Right-hand leaf of a double door on a robot's cargo box. Measure outward from the centre plane and up from the box's lower edge, in mm.

- Box front: 237 to the side, 400 high, corner radii 12 below and 40 above.
- Two hinge leaves, 22 x 56 x 3, lie on the back at heights 90 and 310. M4 screws: 222 out, 20 above and below.
- An opener's bracket: M4 at 155 and 179 out, height 314. A lock's catch: M4 at 21.5 and 33.5 out, height 329.
- A camera 99 wide looks out under both doors; its top is at height 27.
- A distance sensor, 48 x 15 x 6, its ends half round, with two 12 mm eyes 33 apart, is centred 186 out, height 13.
- A lamp strip, 125 x 7, shines forward, centred 118 out, height 197. An opal cover, 175 x 12 x 2, is glued over it on the door's front.
- A 2 mm ABS sheet is glued on the back, from 3 to 204 out and from height 31 to 292.
- The opener turns it with up to 7 N m. It must stand a 300 N pull at its free edge when locked.
- Rain. Light enough for a small motor. 40 a year.

Hinges, opener and lock all screw into the back and must not show in front. That asks for local thickness, which a thin formed skin hasn't got. The door is routed from both faces of 15 mm ABS plate, which needs no mould.

M4 threads 10 mm deep, with their drill points, end inside the 15 mm. Elsewhere thickness is only weight. Two pockets, 11.5 mm deep, leave a 3.5 mm skin and take out (191 x 251 + 191 x 29) x 11.5 = 615,000 mm³, some 0.64 kg. Solid plate remains as an upright band for the hinges and a cross band for opener and lock, so a pull at the lock's height runs through full thickness. At the foot of the free edge, 301 mm below the lock, it twists the leaf with 300 x 301 = 90,000 N mm. The open pocket is too weak for that. The sheet glued over it makes a box 251 high and some 14 deep, and bears 90,000 / (2 x 251 x 14 x 2) = 6.4 MPa in shear. So thin a sheet wrinkles from 2 or 3 MPa on, but then holds by pulling aslant, with at most 2 x 6.4 = 13 MPa, where ABS yields at some 40. The foot still bends out by some 25 mm.

The edge stands 1 mm off the centre plane. Near it the lower edge is raised to height 28, just over the camera. The sensor has its own pocket, with two 12.3 mm holes for its eyes. A slot of 135 x 8 mm lets the lamp through; the glued cover laps it by 2 mm or more all round and keeps the rain out. Front edges are rounded by 5 mm and the leaf is painted.

CAD program (CadQuery, mm):

```python
"""Right door, as the robot faces: x forward, y left, z up. The centre plane is y = 0, the box's lower edge z = 98."""

import cadquery as cq

SIDES = (1, -1)
THREAD_PITCH = {3: 0.5, 4: 0.7, 5: 0.8, 6: 1.0, 8: 1.25, 10: 1.5}
BOX_HALF, BOX_BOTTOM, BOX_TOP, SHOULDER_R, CHINE_R = 237, 98, 498, 40, 12
LINE_Z = 295
LED_SLOT = 8
LED_SHORT = 125
SONAR_D = 12
SONAR_PITCH = 33
SONAR_BODY = (48, 15, 6)
DOOR_AXIS_X, DOOR_T, DOOR_SKIN, DOOR_R, DOOR_GAP, DOOR_NOTCH = 99, 15, 3.5, 5, 1, (65, 126)
KNUCKLE_D = 7
LEAF_SCREW_Y = 222
DOOR_HINGES_Z = (188, 408)
LEAF_SCREWS = ((-20, 20), (-9, 9))  # up from a hinge's middle: the door's screws, then the box's, unused here
DOOR_X = DOOR_AXIS_X + KNUCKLE_D / 2
DOOR_BAR_Y = 118
DOOR_SONAR = (186, 111)
DOOR_POCKETS, DOOR_POCKET_R = ((8, 199, 134, 385), (8, 199, 461, 490)), 6  # y and z
LINER_TOP = 438
LOCK_SIZE = (26, 54, 22)
KEEPER_SCREW_Y = (21.5, 33.5)
LOCK_Z = LINER_TOP - LOCK_SIZE[2] / 2
CRANK = (-14, 70)
CRANK_Z = 426
LUG_T = 5
LUG_SCREWS = (-12, 12)


def across(x):
    """Sketch plane (y, z); grows forward."""
    return cq.Workplane("YZ", origin=(x, 0, 0))


def slab(x, points, depth):
    """A polygon; a third number rounds that corner."""
    body = across(x).polyline([p[:2] for p in points]).close().extrude(depth)
    for y, z, r in points:
        body = body.edges(cq.selectors.NearestToPointSelector((x + depth / 2, y, z))).fillet(r)
    return body


def tap(m, depth):
    """A blind thread, drilled three pitches deeper."""
    core = m - THREAD_PITCH[m]
    end = depth + 3 * THREAD_PITCH[m]
    return (
        cq.Workplane("XY")
        .polyline([(0, 0), (0, m / 2), (depth, m / 2), (depth, core / 2), (end, core / 2), (end + 0.3 * core, 0)])
        .close()
        .revolve(360, (0, 0, 0), (1, 0, 0))
    )


DOOR = [(DOOR_GAP, DOOR_NOTCH[1], 6), (DOOR_NOTCH[0] - 8, DOOR_NOTCH[1], 6), (DOOR_NOTCH[0], BOX_BOTTOM, 6), (BOX_HALF, BOX_BOTTOM, CHINE_R),
        (BOX_HALF, BOX_TOP, SHOULDER_R), (DOOR_GAP, BOX_TOP, 6)]
DOOR_SONAR_POCKET = (SONAR_BODY[0] + 2, SONAR_BODY[1] + 2)
DOOR_WIRE_WAY = ((DOOR_SONAR[0], 126), (40, 12))
LUG_AT = (BOX_HALF - CRANK[1], CRANK_Z + LUG_T - 19)
DOOR_THREADS = [(LEAF_SCREW_Y, z + dz) for z in DOOR_HINGES_Z for dz in LEAF_SCREWS[0]] + [(LUG_AT[0] + dy, LUG_AT[1]) for dy in LUG_SCREWS] + [(y, LOCK_Z) for y in KEEPER_SCREW_Y]
DOOR_THREAD_DEPTH = 10


def make_left_door():
    depth = DOOR_T - DOOR_SKIN
    door = slab(DOOR_X, DOOR, DOOR_T).faces(">X").edges().fillet(DOOR_R)
    for y0, y1, z0, z1 in DOOR_POCKETS:
        pocket = across(DOOR_X).center((y0 + y1) / 2, (z0 + z1) / 2).rect(y1 - y0, z1 - z0).extrude(depth)
        door = door.cut(pocket.edges("|X").fillet(DOOR_POCKET_R))
    door = (
        door
        .cut(across(DOOR_X).center(*DOOR_SONAR).slot2D(*DOOR_SONAR_POCKET).extrude(depth))
        .cut(across(DOOR_X).center(*DOOR_WIRE_WAY[0]).slot2D(*DOOR_WIRE_WAY[1], 90).extrude(depth))
        .cut(across(DOOR_X).center(DOOR_BAR_Y, LINE_Z).slot2D(LED_SHORT + 10, LED_SLOT).extrude(DOOR_T))
        .cut(
            across(DOOR_X)
            .pushPoints([(DOOR_SONAR[0] + k * SONAR_PITCH / 2, DOOR_SONAR[1]) for k in SIDES])
            .circle((SONAR_D + 0.3) / 2)
            .extrude(DOOR_T)
        )
    )
    thread = tap(4, DOOR_THREAD_DEPTH)
    for y, z in DOOR_THREADS:
        door = door.cut(thread.translate((DOOR_X, y, z)))
    return door


result = make_left_door().mirror("XZ")
```
